Under our drone a crossbar ties the left and right landing legs together. This part belongs to the joint at each end of the front crossbar and must go on last, sideways, over tubes that are already in place.

The leg is a 25 mm aluminium tube, the bar a 20 mm one, and their axes meet. Take that point as datum, with x along the bar, away from the aircraft's middle. The leg is 9° off square to the bar, leaning to -x as it rises. The bar stops at about x -15.5. Neither tube may be drilled.

If the drone lands on one side, the leg pulls on the bar with up to 350 N. The bar also carries a light camera. Mud, rain and sunlight are normal. One shape should serve the left and right sides; that makes 40,000 a year.

A joint that goes on sideways without drilling has to be a split clamp. The split runs through both tube axes, and this is the half with clearance holes; its partner has the screw pilots. Turned over, the same half fits the other side of the aircraft.

It is moulded in glass-filled nylon, opening straight off the split. Half sleeves with 3 mm walls wrap the tubes. The leg's is 68 mm long. The bar's reaches x -64, so it grips about 48 mm of bar. A flat web, nearly 3 mm thick, fills the corners between them and holds the 9° angle.

Two screws sit in these corners, one above and one below the bar, close to both tubes. The face stands back 0.3 mm from the split, so the screws squeeze the tubes before the halves touch. The bar is held by friction alone, and its grip at 350 N is to be tested.

The model, in FreeCAD:

```python
"""Tee cap front. The cap has the clearance holes, the saddle the screws' pilots."""

import FreeCAD as App
import Part
from FreeCAD import Vector
from math import atan2, degrees, hypot, radians, tan

LEG_D = 25
LEG_LEAN = 9.2
TRACK = 510
SKID_Z = 18
LOOP = [(-220, 368), (-414, SKID_Z), (-268, SKID_Z), (-172, 84), (286, 84), (384, SKID_Z), (508, SKID_Z), (394, 540)]  # corners, y and z
BAR_D = 20
TEE_REACH, TEE_SCREWS = 64, [(-28, 17), (-23, -17)]
X = Vector(1, 0, 0)
Z = Vector(0, 0, 1)


def prism(points, start, end):
    corners = [Vector(x, y, start) for x, y in points]
    return Part.Face(Part.makePolygon(corners + corners[:1])).extrude(Z * (end - start))


def drafted(x0, x1, width, start, end, draft=1):
    """A block along x with ends that lean inwards from start to end."""
    inset = (end - start) * tan(radians(draft))
    corners = [
        Vector(x0, -width / 2, start),
        Vector(x1, -width / 2, start),
        Vector(x1 - inset, -width / 2, end),
        Vector(x0 + inset, -width / 2, end),
    ]
    return Part.Face(Part.makePolygon(corners + corners[:1])).extrude(Vector(0, width, 0))


def peg(at, along, d, length, draft=0):
    """A round boss or pin that narrows along its length."""
    if draft:
        tip = d / 2 - length * tan(radians(draft))
        return Part.makeCone(d / 2, tip, length, at, along)
    return Part.makeCylinder(d / 2, length, at, along)


def loop_corners(side=1):
    return [Vector(side * (TRACK / 2 - (z - SKID_Z) * tan(radians(LEG_LEAN))), y, z) for y, z in LOOP]


def leg_line(end):
    """The way up along the right leg."""
    corners = loop_corners()
    top, foot = corners[:2] if end == "rear" else corners[:-3:-1]
    return (top - foot).normalize()


SLIT, TEE_BOSS, PILOT_BOSS = 0.3, 7, 12  # half the gap that a clamp's screws draw on; boss heights
end = "front"
cap = True

# The tee lies in the plane of the bar (x) and the leg
up = leg_line(end)
leg = Vector(up.x, hypot(up.y, up.z), 0)
leg_angle = degrees(atan2(leg.y, leg.x))

arm = peg(Vector(0, 0, 0), X * -1, BAR_D + 6, 70)
arm = arm.common(drafted(-TEE_REACH, 10, 60, SLIT, 20))

tee = peg(leg * -40, leg, LEG_D + 6, 80)
tee = tee.common(drafted(-34, 34, 60, SLIT, 20).rotated(Vector(0, 0, 0), Z, leg_angle))
plate = prism([(-16, 33), (-50, 11), (-50, -11), (-7, -35)], SLIT, 3)
tee = tee.fuse(arm).fuse(plate).removeSplitter()
for x, y in TEE_SCREWS:
    tee = tee.fuse(peg(Vector(x, y, SLIT), Z, 9 if cap else 8, (TEE_BOSS if cap else PILOT_BOSS) - SLIT, 1))
    tee = tee.cut(peg(Vector(x, y, 0), Z, 3.8 if cap else 2.9, PILOT_BOSS, 0.6))
tee = tee.cut(peg(leg * -50, leg, LEG_D, 100))
tee = tee.cut(peg(Vector(0, 0, 0), X * -1, BAR_D, 80))
tee = tee.removeSplitter()
if not cap:
    tee = tee.mirror(Vector(0, 0, 0), Z)

result = tee
Part.show(result)
```
